- Shows the customer's name on top of a solar-charged rover; one each, 40 a year, every one different.
- It lies on the glass of the solar panel. Datum: the middle of the glass, x forward, y left.
- The panel's frame stands 1.2 mm above the glass, with its inner edges at x = 92.5 and y = 88.5.
- A sleeve on the panel's leads lies on the glass, with its near edge at x = 38.
- Anything on the glass shades the cells, so it must come off by hand for charging and leave no residue.
- Used in dry rooms and yards, at walking pace or slower.

Since it has to come off for every charge, the card is loose: no glue and no clips. Plain card 0.5 mm thick is stiff enough to pick up and can be printed singly for each customer.

It sits in the front left corner of the glass. The frame stands 0.7 mm above the card's face and stops it sliding forward or left. There are 54.5 mm between the lead sleeve and the frame, so the card is 53 mm wide. It is 90 mm long.

It is a plain rectangle, cut flat. Left on in the sun it covers four cells and the edges of two more, which cuts the charge, and a gust can carry it away outdoors.

CAD program (FreeCAD, mm):

```python
"""Label card. It shades four cells of the string, and is lifted off for charging.

The origin is the middle of the card's underside, which lies at x = 65, y = 43 from the middle of the glass.
"""

import FreeCAD as App
import Part
from FreeCAD import Vector

CARD_L = 53
CARD_W = 90
CARD_T = 0.5

card = Part.makeBox(CARD_L, CARD_W, CARD_T, Vector(-CARD_L / 2, -CARD_W / 2, 0))

result = card
Part.show(result)
```
